Pairs of wheels grip the film's edges under the deck of a wrapping machine. In each pair one wheel swings and the other turns in a fixed block, which is this part. One pair pulls cold, the other welds hot.

Heights are from the 10 mm steel plate on which the block stands.

- Shaft: upright, 15 mm, in two 6002 bearings (15 × 32 × 9 mm) on one axis. It continues down through the plate.
- Wheel: middle of its rim at 119.5 mm. The swinging wheel presses on it with up to 185 N (a 143 N spring at 71 mm from the pivot, the wheel at 55 mm).
- Heater, hot pair only: a ring round the shaft, underside at 94.8 mm, up to 220 °C. It rests on the block through an insulating stool 60 mm across, which needs a flat seat.
- Room: a pillar's edge stands 41 mm upstream of the axis; the film's edges run 40 mm to one side.
- 600 a year.

The wheel overhangs its bearings, so I set these far apart. In a block 76 mm high their centres are 66 mm apart, and 185 N at the wheel puts 185 × 114 / 66 = 320 N on the upper one. That is light work for a 6002. The height also leaves 18.8 mm under the heater for the insulating stool.

Such loads allow aluminium, which mills quickly from bar. The seats are bored from opposite ends in two set-ups. The second takes its zero from the 25 mm through bore, so that both share one axis. The lower seat is 10 mm deep, which leaves 1 mm for the shaft's circlip inside the block.

Four M6 screws hold the block down. Their heads sit in counterbores 25 mm deep, so the top stays flat for the stool, and 60 mm screws reach the plate. Two M4 threads in the top hold the heater. The cold pair leaves them empty, and one shape serves both.

At 60 × 50 mm the block keeps 11 mm from the pillar and 15 mm from the film's plane.

The part in FreeCAD (millimetres):

```python
"""Fin block."""

import math
import FreeCAD as App
import Part
from FreeCAD import Vector

COARSE = {3: 0.5, 4: 0.7, 5: 0.8, 6: 1, 8: 1.25, 10: 1.5, 12: 1.75, 16: 2, 20: 2.5}  # ISO 261
TAP_DRILL = {3: 2.5, 4: 3.3, 5: 4.2, 6: 5, 8: 6.8, 10: 8.5, 12: 10.2, 16: 14, 20: 17.5}  # ISO 2306
CLEAR = {3: 3.4, 4: 4.5, 5: 5.5, 6: 6.6, 8: 9, 10: 11}  # ISO 273 medium
PRESS = 0.012  # m5, the interference of a bearing's ring
BEARINGS = {6001: (12, 28, 8), 6002: (15, 32, 9), 6004: (20, 42, 12), 6205: (25, 52, 15)}  # ISO 15
BEARING_SEATS = {number: outside - PRESS for number, (_, outside, _) in BEARINGS.items()}  # M7
CENTRE = [(0, 0)]


def grid(us, vs):
    return [(u, v) for u in us for v in vs]


def drill(start, end, diameter, places=CENTRE):
    return [Part.makeCylinder(diameter / 2, abs(end - start), Vector(x, y, min(start, end))) for x, y in places]


def tap(start, end, diameter, places=CENTRE):
    """A blind thread from the face at start, its core drilled three pitches deeper."""
    core_end = end + math.copysign(3 * COARSE[diameter], end - start)
    return drill(start, end, diameter, places) + drill(start, core_end, TAP_DRILL[diameter], places)


def countersunk(start, end, diameter, mouth, places=CENTRE):
    """A hole that opens at 90 degrees to mouth, in the face at start."""
    inward = Vector(0, 0, math.copysign(1, end - start))
    return drill(start, end, diameter, places) + [
        Part.makeCone(mouth / 2, diameter / 2, (mouth - diameter) / 2, Vector(x, y, start), inward)
        for x, y in places
    ]


def bearing_seat(start, end, number, places=CENTRE):
    """The bore for an outer ring, with a lead-in at start."""
    return countersunk(start, end, BEARING_SEATS[number], BEARING_SEATS[number] + 1, places)


FIN_PLATE_Z = (678, 688)
FIN_BLOCK_TOP = 764
FIN_BLOCK_SCREWS = grid((-20, 20), (-16, 16))
HEATER_SCREWS = [(-24, 0), (24, 0)]
FIN_BLOCK_HEIGHT = FIN_BLOCK_TOP - FIN_PLATE_Z[1]


def fin_spindle_bore(bottom=0):
    """Seats for two bearings 6002, and the heater's screws."""
    return (
        drill(0, FIN_BLOCK_HEIGHT, 25)
        + bearing_seat(bottom, 10, 6002)
        + bearing_seat(FIN_BLOCK_HEIGHT, FIN_BLOCK_HEIGHT - 9, 6002)
        + tap(FIN_BLOCK_HEIGHT, FIN_BLOCK_HEIGHT - 10, 4, HEATER_SCREWS)
    )


part = Part.makeBox(60, 50, FIN_BLOCK_HEIGHT, Vector(-30, -25, 0))
holes = fin_spindle_bore()
holes += drill(0, FIN_BLOCK_HEIGHT, CLEAR[6], FIN_BLOCK_SCREWS)
holes += drill(51, FIN_BLOCK_HEIGHT, 11, FIN_BLOCK_SCREWS)
for hole in holes:
    part = part.cut(hole)

result = part.removeSplitter()
Part.show(result)
```
